- Inside a toy drone's rotor pod, one part must hold motor and rotor shaft parallel, 12 mm apart, so that their gears mesh.
- Datum: rotor axis, z up from the arm's mid-plane, motor toward −x.
- Shaft: two bushes, 3 mm across and 2.5 mm long, with flanges 4 × 0.5 mm whose outer faces lie at z ±7.5.
- Motor: 7 mm across, 20 mm long, shaft down, front face at z −9.3. It goes in from above with its pinion, 4.6 mm across, already on the shaft. Its can may reach 110 °C.
- A gear wheel turns below z −10.7.
- Pod housing: two sockets 3.15 mm wide and 1.2 mm deep, ending at z 10, at (0.8, ±9). 1.4 mm screws come down through them.
- Two more 1.4 mm screws pass at (−12, ±7.9), through a gap from z 0 to −1.2 between housing and cup.
- Loads: 5 mN m and 0.5 N of lift at the rotor; motor speed up to 36,000 rpm.
- 300,000 a year.

With the can at 110 °C, ABS would creep and the gears would drift apart. This is moulded in PA6 with 30 % glass.

A 5 mm tube takes a bush at each end, in seats of 2.95 mm that open slightly toward the mouth. Beside it stands a sleeve for the motor, 10.3 mm deep. Its bore is 7.08 mm, with six ribs standing in to 6.94 mm. The ribs crush on the can, so the grip doesn't hang on a fine bore tolerance. The floor has a 5.2 mm hole for the pinion to pass and for the front boss, and ends at z −10.2, clear of the wheel.

An upright rib and a flat one tie sleeve to tube and hold the centre distance.

Two posts rise to z 10 into the housing's sockets and take the upper screws. Two ears, 1.2 mm thick, fill the gap beside the motor and let the lower ones through. Four fixings spread around both axes keep the part from rocking.

The part in build123d (millimetres):

```python
"""Carrier. Holds motor and rotor shaft at their centre distance, and is screwed at four points: two posts under the housing's top, two ears beside the motor."""

import math
from build123d import *

WALL = 1
DRAFT = 0.6
SMALL_PILOT = 1.1
SMALL_CLEAR = 1.7
SMALL_BOSS = 3.0
POD_UPPER = ((0, 16.6, 13.5, 8.6), (3, 16.2, 13.2, 8.3), (6, 15.1, 12.6, 7.6), (8.5, 13.7, 12, 6.7), (11, 11.8, 11.5, 5.9))
CAP_SCREWS = [(0.8, 9), (0.8, -9)]
CUP_SCREWS = [(-12, 7.9), (-12, -7.9)]
EAR_W = 3.4
EAR_T = 1.2
POD_TOP = POD_UPPER[-1][0]
MODULE = 0.4
PINION_TEETH = 9
GEAR_TEETH = 51
CENTRES = MODULE * (PINION_TEETH + GEAR_TEETH) / 2
MOTOR_D = 7
MOTOR_Z = -9.3
BUSH_D = 3
BUSH_L = 2.5
CARRIER_HALF, CARRIER_TUBE, CARRIER_RIB, SLEEVE_TOP = 7, 5, 1.2, 1
MOTOR_SEAT, CRUSH_RIB, CRUSH = MOTOR_D + 0.08, 1, 0.06
BASE = (Align.CENTER, Align.CENTER, Align.MIN)
HANG = (Align.CENTER, Align.CENTER, Align.MAX)


def pin(d, start, end, mode=Mode.ADD, draft=DRAFT):
    """A boss or cored hole along z, d across at start and widening by its draft toward end."""
    radii = [d / 2, d / 2 + abs(end - start) * math.tan(math.radians(draft))]
    with Locations((0, 0, min(start, end))):
        Cone(*(radii if end > start else radii[::-1]), abs(end - start), align=BASE, mode=mode)


def bore(d, start, end, mode=Mode.SUBTRACT):
    """A seat or short hole along z, without draft."""
    with Locations((0, 0, min(start, end))):
        Cylinder(d / 2, abs(end - start), align=BASE, mode=mode)


def lead_in(d, z, way, size=0.3):
    """Chamfers the mouth at z of a hole that runs from there in the direction way."""
    radii = [d / 2 + size, d / 2]
    with Locations((0, 0, z)):
        Cone(*radii[::way], size, align=BASE if way > 0 else HANG, mode=Mode.SUBTRACT)


def pad(length, width, start, end, mode=Mode.ADD, draft=DRAFT):
    """A rib or pocket along z, of that size at start and widening by its draft toward end."""
    grow = abs(end - start) * math.tan(math.radians(draft))
    corners = [(i * (length / 2 + g), j * (width / 2 + g), z) for z, g in ((start, 0), (end, grow)) for i in (1, -1) for j in (1, -1)]
    add(faceted(corners), mode=mode)


def faceted(corners, wall=0):
    """The convex block on these corners; with a wall, the room inside it, open at z = 0."""
    with BuildPart() as block:
        ConvexPolyhedron(corners)
        for face in block.faces() if wall else ():
            if abs(face.center().Z) > 1e-6:
                split(bisect_by=Plane(face).offset(-wall), keep=Keep.BOTTOM)
    return block.part


post_top = POD_TOP - WALL
with BuildPart() as carrier:
    for end in (CARRIER_HALF, -CARRIER_HALF):
        pin(CARRIER_TUBE, end, 0)
    with Locations((-CENTRES, 0)):
        pin(MOTOR_SEAT + 2 * WALL, MOTOR_Z - 0.9, 0)
        pin(MOTOR_SEAT + 2 * WALL + 0.3, SLEEVE_TOP, 0)
    with Locations((-CENTRES / 2 + 0.6, 0)):
        pad(CENTRES - 5, CARRIER_RIB, -CARRIER_HALF + 1, 0)
        pad(CENTRES - 5, 3, SLEEVE_TOP, 0)
    with Locations((CAP_SCREWS[0][0], 0)):
        pad(SMALL_BOSS - 0.4, 2 * CAP_SCREWS[0][1], SLEEVE_TOP, 0)
        pad(CARRIER_RIB, 2 * CAP_SCREWS[0][1], CARRIER_HALF - 2, 0)
    with BuildSketch(), Locations((CUP_SCREWS[0][0], 0)):
        SlotCenterToCenter(2 * CUP_SCREWS[0][1], EAR_W, rotation=90)
    extrude(amount=-EAR_T)
    with Locations(*CUP_SCREWS):
        bore(SMALL_CLEAR, -EAR_T, 0)
    with Locations(*CAP_SCREWS):
        pin(SMALL_BOSS, post_top, 0)
        pin(SMALL_PILOT - 0.08, post_top - 5, post_top, Mode.SUBTRACT, 0.5)
    for way in (1, -1):
        pin(BUSH_D - 0.05, way * (CARRIER_HALF - BUSH_L), way * CARRIER_HALF, Mode.SUBTRACT, 0.5)
        pin(BUSH_D - 0.5, 0, way * CARRIER_HALF, Mode.SUBTRACT)
        lead_in(BUSH_D - 0.01, way * CARRIER_HALF, -way, 0.2)
    with Locations((-CENTRES, 0)):
        pin(MOTOR_SEAT, MOTOR_Z, SLEEVE_TOP, Mode.SUBTRACT, 0.5)
        with PolarLocations((MOTOR_D - CRUSH + CRUSH_RIB) / 2, 6, 30):  # crush ribs grip the can; the pod's cap, 0.3 mm above the can, keeps it from climbing out
            bore(CRUSH_RIB, MOTOR_Z, SLEEVE_TOP, Mode.ADD)
        lead_in(MOTOR_D - CRUSH - 0.1, SLEEVE_TOP, -1, 0.45)
        bore(MOTOR_D - 1.8, MOTOR_Z - 1, MOTOR_Z)

result = carrier.part
```
